Two of these hold a 600 V circuit board upright in an earthed metal box full of oil. Sizes in mm from the top centre of a boss on the box's floor.
- Boss: 12 across, tapped M4, reached only from above by a long key.
- Board: 1.6 thick, upright. Its near face is 19.4 to one side of the centre and its lower edge 2 above the boss.
- The board has a 3.2 hole at 6.5 height, for an M3 x 8 screw from its far side.
- The box's wall is 7 from the centre on the other side.
- Plugs are pushed onto the board by hand, up to 50 N across the pair.
- The board's screw must stay insulated from the boss's screw.
- Quantity: 600 a year.

The board is live and the boss is earthed, so the rest itself has to be the insulator. Acetal stands up to oil and takes threads, and a small block of it is quickly milled from bar. A mould would not pay for so plain a shape.

The block is 12 mm wide, as the boss is, and 11 mm high. It reaches from 5.5 mm on the wall side, which leaves 1.5 mm free, to the board's near face. There a ledge 2 mm high and 1.6 mm deep carries the board's edge and keeps the rest from turning on the board's screw.

The M4 head sinks 6 mm into the top, with 5 mm of acetal left under it. The M3 thread goes 7 mm into the upright face. More than 7 mm of plastic remains between that hole and the M4's counterbore.

The model, in build123d:

```python
"""Board rest. The board stands on its ledge and is screwed to its back; the origin is the top centre of the boss on the box's floor."""

import functools
import math
from build123d import *

BOSS_Y = 10
BOSS_Z = 74
CLEARANCE = {3: 3.2, 4: 4.5, 5: 5.5, 6: 6.4}
PITCH = {3: 0.5, 4: 0.7, 5: 0.8, 6: 1, 8: 1}  # M8 is the fine one
TAPPED = {3: (7, 8), 4: (9.5, 11), 5: (10, 11.5), 6: (9, 10.5), 8: (8.5, 13)}  # depth of thread and of tap drill
BOARD_H = 78
BOARD_T = 1.6
BOARD_Y = -11
BOARD_Z = 115
REST_W, REST_T, REST_FRONT, REST_SINK_D, REST_SINK, REST_SCREW_Z = 12, 11, 5.5, 7.5, 6, 80.5


@functools.cache
def tapped_hole(d, depths=None):
    """A blind metric hole down from z = 0: its thread, and the tap drill's 140 degree point."""
    (thread, drill), core = depths or TAPPED[d], (d - PITCH[d]) / 2
    with BuildPart() as hole:
        with BuildSketch(Plane.XZ):
            Polygon((0, 0), (0, -drill - core * math.tan(math.radians(20))), (core, -drill), (core, -thread), (d / 2, -thread), (d / 2, 0), align=None)
        revolve(axis=Axis.Z)
    return hole.part


back, ledge = BOARD_Y + BOARD_T - BOSS_Y, BOARD_Z - BOARD_H / 2 - BOSS_Z
with BuildPart() as rest:
    with BuildSketch(Plane.YZ):
        Polygon((back - BOARD_T, 0), (REST_FRONT, 0), (REST_FRONT, REST_T), (back, REST_T), (back, ledge), (back - BOARD_T, ledge), align=None)
    extrude(amount=REST_W / 2, both=True)
    with Locations((0, 0, REST_T)):
        CounterBoreHole(CLEARANCE[4] / 2, REST_SINK_D / 2, REST_SINK)
    with Locations(Plane((0, back, REST_SCREW_Z - BOSS_Z), z_dir=(0, -1, 0))):
        add(tapped_hole(3), mode=Mode.SUBTRACT)

result = rest.part
```
